Under a pneumatic piston sits a ring magnet that trips a reed switch outside the cylinder. We need the piece that carries it.

Datum is the flat underside of the piston head, 39.5 mm across. From it a round tail of 19.94 mm points down, and a circlip on the tail has its upper face 7 mm below the datum. The magnet is bonded ferrite, 38 outside, 28 inside and 4 mm thick, and chips easily if it is squeezed. The cylinder's bore is 40 mm, and nothing but the piston's own guide and packing may touch it.

The only load is the weight and jolt of the magnet, about 8 g, in dry or slightly oily air at up to 7 bar. The field must not be short-circuited. Quantity: 800 a year.

Steel would draw the field away from the switch, so this is aluminium, 6061, turned from bar in one chucking.

It is a flanged bush that fills the 7 mm between piston head and circlip. The 20 mm bore slides on the tail. A sleeve of 27.8 mm centres the magnet with 0.1 mm all round, and a flange 2.8 mm thick carries it from below. Above the flange the sleeve is 4.2 mm long, so the sleeve takes the circlip's load and the 4 mm magnet keeps 0.2 mm of play instead of being squeezed.

The flange is 38 mm across, the same as the magnet, and stays 1 mm clear of the cylinder wall. The upper end of the bore is chamfered by 0.5 mm.

CAD program (OpenSCAD, mm):

```openscad
// Magnet holder, flange down: z = 0 is the face on the circlip, and the piston head's underside lies at z = 7.

$fn = 96;

LEAD_IN = 0.5;
TAIL_D = 20;
MAGNET_D = 38;
MAGNET_BORE = 28;
MAGNET_SEAT = 4.2;
HOLDER_L = 7;

eps = 0.01;

module holder() {
    difference() {
        union() {
            cylinder(d1 = MAGNET_D - 2 * LEAD_IN, d2 = MAGNET_D, h = LEAD_IN);
            translate([0, 0, LEAD_IN])
                cylinder(d = MAGNET_D, h = HOLDER_L - MAGNET_SEAT - LEAD_IN);
            cylinder(d = MAGNET_BORE - 0.2, h = HOLDER_L - LEAD_IN);
            translate([0, 0, HOLDER_L - LEAD_IN])
                cylinder(d1 = MAGNET_BORE - 0.2, d2 = MAGNET_BORE - 0.2 - 2 * LEAD_IN, h = LEAD_IN);
        }
        translate([0, 0, -eps])
            cylinder(d = TAIL_D, h = HOLDER_L + 2 * eps);
        translate([0, 0, HOLDER_L - LEAD_IN])
            cylinder(d1 = TAIL_D, d2 = TAIL_D + 2 * (LEAD_IN + eps), h = LEAD_IN + eps);
    }
}

holder();
```
